Inside the sponge seal of a vacuum pad, the stone must rest on something that grips it and does not mark it. That is this part; a year takes 600 of them.
- It is fixed to a flat aluminium plate, 266 x 466 mm with 15 mm corners. Positions are from the plate's centre, x across and y along.
- Air is drawn through 14 mm holes at x = ±96, y = -125.
- Countersunk screws with 13.5 mm heads sit at x = ±96, y = 0 and ±196. They may need tightening.
- Screw heads at x = ±35, y = ±82, in 18 mm holes, stand up to 0.4 mm proud of the plate.
- The seal stands 7 mm above the plate and works best pressed down to 3.
- The vacuum must reach the whole face, even with the stone pressed on.
- Suction: up to 10.8 kN. Sideways with the slab upright: 1230 N.

The seal sets the thickness: 3 mm of rubber stops the stone just where the sponge is squeezed as it should be. It also keeps the proud screw heads 2.6 mm off the stone. The load is light, since 10.8 kN over about 0.11 m² is only 0.1 MPa. Natural rubber grips stone well and does not scratch it. An ordinary black compound can still stain pale stone, so the mat needs a light-coloured, non-staining grade.

A flat sheet would seal itself against polished stone and cut the vacuum off from most of the face. So the stone's side has grooves 6 mm wide and 1.5 deep: two rings, the larger passing through both suction holes, and a cross that runs out to all four edges. Half the thickness remains under them.

Holes of 14 mm leave the countersunk screws within reach, and 18 mm holes clear the other heads.

The grooves call for moulding. All of them open toward the stone and the back is flat, so a simple two-plate mould parts at the glued face.

The model, in CadQuery:

```python
"""Pad mat. Its grooves lead the vacuum over the whole face.
The grooved side, toward the stone, is at z = 0; the back, glued to the plate, is at z = 3"""

import cadquery as cq

PAD_R = 15
SEAL_T = 8
FACE_W = 266
FACE_L = 466
FACE_T = 5
HEAD_ROOM = 18
MAT_T = SEAL_T - FACE_T
GROOVE_W, GROOVE_DEPTH, GROOVE_R = 6, 1.5, 45
PORT_X, PORT_Y, SUCTION_D = 96, -125, 14
GROOVE_RINGS = ((2 * PORT_X, 340), (110, 250))
DOME_SPOTS = [(x, y) for x in (-PORT_X, PORT_X) for y in (-196, 0, 196)]
STUD_SPOTS = [(x, y) for x in (-35, 35) for y in (-82, 82)]
SIDES = (-1, 1)


def rounded_plate(width, length, radius, thickness):
    return cq.Workplane("XY").rect(width, length).extrude(thickness).edges("|Z").fillet(radius)


mat = (
    rounded_plate(FACE_W, FACE_L, PAD_R, MAT_T)
    .faces(">Z")
    .workplane(origin=(0, 0, 0))
    .pushPoints([(side * PORT_X, PORT_Y) for side in SIDES] + DOME_SPOTS)
    .hole(SUCTION_D)
    .pushPoints(STUD_SPOTS)
    .hole(HEAD_ROOM)
)

grooves = (
    cq.Workplane("XY")
    .rect(FACE_W, GROOVE_W)
    .extrude(GROOVE_DEPTH)
    .union(cq.Workplane("XY").rect(GROOVE_W, FACE_L).extrude(GROOVE_DEPTH))
)
for w, length in GROOVE_RINGS:
    outer = rounded_plate(w + GROOVE_W, length + GROOVE_W, GROOVE_R + GROOVE_W / 2, GROOVE_DEPTH)
    inner = rounded_plate(w - GROOVE_W, length - GROOVE_W, GROOVE_R - GROOVE_W / 2, GROOVE_DEPTH)
    grooves = grooves.union(outer.cut(inner))

result = mat.cut(grooves)
```
